Pitch control for a T-tailed survey drone. One surface spans the whole tail and is driven from a single point.

Interfaces, in mm, from the middle of the hinge line (x left, y aft, z up):

- Tailplane ahead of it: 536 span, 7 thick at its rear face, which lies at y -0.5.
- Four hinges at x ±75 and ±225; knuckles up to 4 wide, shanks 2.4 across reaching y 13.5.
- Control horn below and clamp plate above at x 26, y 9.5: each 14 x 10, faces 7 apart, joined by two bosses up to 4.6 across at a pitch of 9.

Duty:

- Swings 20° each way.
- Aerodynamic moment 0.06 N m at 20 m/s. A jammed linkage can put 24 N on the horn, 18 below the hinge.
- Every gram counts, as it sits far behind the balance point.
- Outdoor use, knocked about in vans. Yearly need: 2,000.

Weight at the tail has a long lever, so I want a thin, simple surface. Solid pressed foam makes it at about 12 g, or 16 g with its film, and 2,000 a year pays for a mould.

The section starts 7 mm thick to match the tailplane and tapers to 3.2 mm at the trailing edge, 30 mm behind the hinge. The nose is a double bevel of 32°, so 20° of travel never brings it against the tailplane. The rear corners have a 12 mm radius, because sharp foam corners chip in transport.

Bare foam is too soft in twist for a single horn. At 20 m/s the 294 mm from the horn to the far tip gather 0.033 N m; with a torsion constant of about 1,400 mm⁴ and a shear modulus near 15 MPa, that tip would lag by about 13° of the 20°. So a 0.05 mm polyester film is bonded round the nose and both faces and lapped shut at the trailing edge. This tube encloses 147 mm² in a girth of 66 mm, so its torsion constant is about 65 mm⁴; at a shear modulus near 1,600 MPa it is five times as stiff as the foam. Together they cut the lag to about 2.2°, and the cuts at the hinge notches leave it under 3°, for about 4 g more. The film runs over the horn's pad, and is cut out at the boss holes and the notches.

At the horn the taper leaves only about 6 mm, less than the 7 mm between the clamp faces. A local pad, 16 x 11 mm, brings it to 7.4 mm, so the plates squeeze the foam instead of rattling. Two 4.6 mm holes pass the bosses.

The four hinge seats have notches 5 mm wide and 2.5 mm holes with flared mouths. These holes are drilled in a jig after moulding, since they lie across the mould's opening.

CAD program (OpenSCAD, mm):

```openscad
// Elevator. Its origin lies on the hinge line at the horn, 26 mm left of the middle.

$fn = 96;
eps = 1;

EDGE = 3.2;  // trailing edges: the thinnest wall that the foam fills
ELEVATOR_CHORD = 30;
ELEVATOR_HALF = 3.5;
ELEVATOR_HORN = 26;
ELEVATOR_HINGES = [-225, -75, 75, 225];
HINGE_GAP = 0.5;
BEVEL = 32;
HINGE_D = 2.5;
HINGE_NOTCH = [5, 3.5];
HINGE_DEPTH = 11;
HINGE_MOUTH = 3.5;
HORN_SEAT = 3.5;
HORN_BASE = [14, 10];
HORN_Y = 9.5;
HORN_PITCH = 9;
HORN_BOSS = 4.6;
HORN_SQUEEZE = 0.2;
half = 268;  // half the elevator's span

// A rectangle from corner to corner, with rounded corners.
module span(u0, v0, u1, v1, radius) {
    translate([u0 + radius, v0 + radius])
        offset(r = radius)
            square([u1 - u0 - 2 * radius, v1 - v0 - 2 * radius]);
}

// A tail control surface's section, with its bevelled nose.
module wedge(chord, half) {
    shoulder = HINGE_GAP + half * tan(BEVEL);
    polygon([
        [HINGE_GAP, 0],
        [shoulder, -half],
        [chord, -EDGE / 2],
        [chord, EDGE / 2],
        [shoulder, half]
    ]);
}

// The knuckle's notch and the leaf's hole, behind the hinge line.
module hinge_cuts() {
    width = HINGE_NOTCH[0];
    depth = HINGE_NOTCH[1];
    lead = (HINGE_MOUTH - HINGE_D) / 2;
    cube([width, 2 * depth, 40], center = true);
    rotate([-90, 0, 0])
        rotate_extrude()
            polygon([
                [0, 0],
                [HINGE_MOUTH / 2, 0],
                [HINGE_MOUTH / 2, depth],  // lead-in
                [HINGE_D / 2, depth + lead],
                [HINGE_D / 2, depth + HINGE_DEPTH],
                [0, depth + HINGE_DEPTH]
            ]);
}

// The foam core; the 0.05 mm polyester film bonded round it is left off
module core() {
    intersection() {
        translate([-ELEVATOR_HORN, 0, 0])
            rotate([90, 0, 90])
                linear_extrude(2 * (half + eps), center = true)
                    wedge(ELEVATOR_CHORD, ELEVATOR_HALF);
        linear_extrude(20, center = true)
            span(-half - ELEVATOR_HORN, -40, half - ELEVATOR_HORN, ELEVATOR_CHORD + 0.2, 12);
    }
}

// Flat seats for the horn and its backing plate, holes for the plate's bosses, and the hinges' notches.
difference() {
    union() {
        core();
        translate([0, HORN_Y, 0])
            cube([HORN_BASE[0] + 2, HORN_BASE[1] + 1, 2 * (HORN_SEAT + HORN_SQUEEZE)], center = true);
    }
    for (side = [-1, 1])
        translate([side * HORN_PITCH / 2, HORN_Y, 0])
            cylinder(d = HORN_BOSS, h = 20, center = true);
    for (x = ELEVATOR_HINGES)
        translate([x - ELEVATOR_HORN, 0, 0])
            hinge_cuts();
}
```
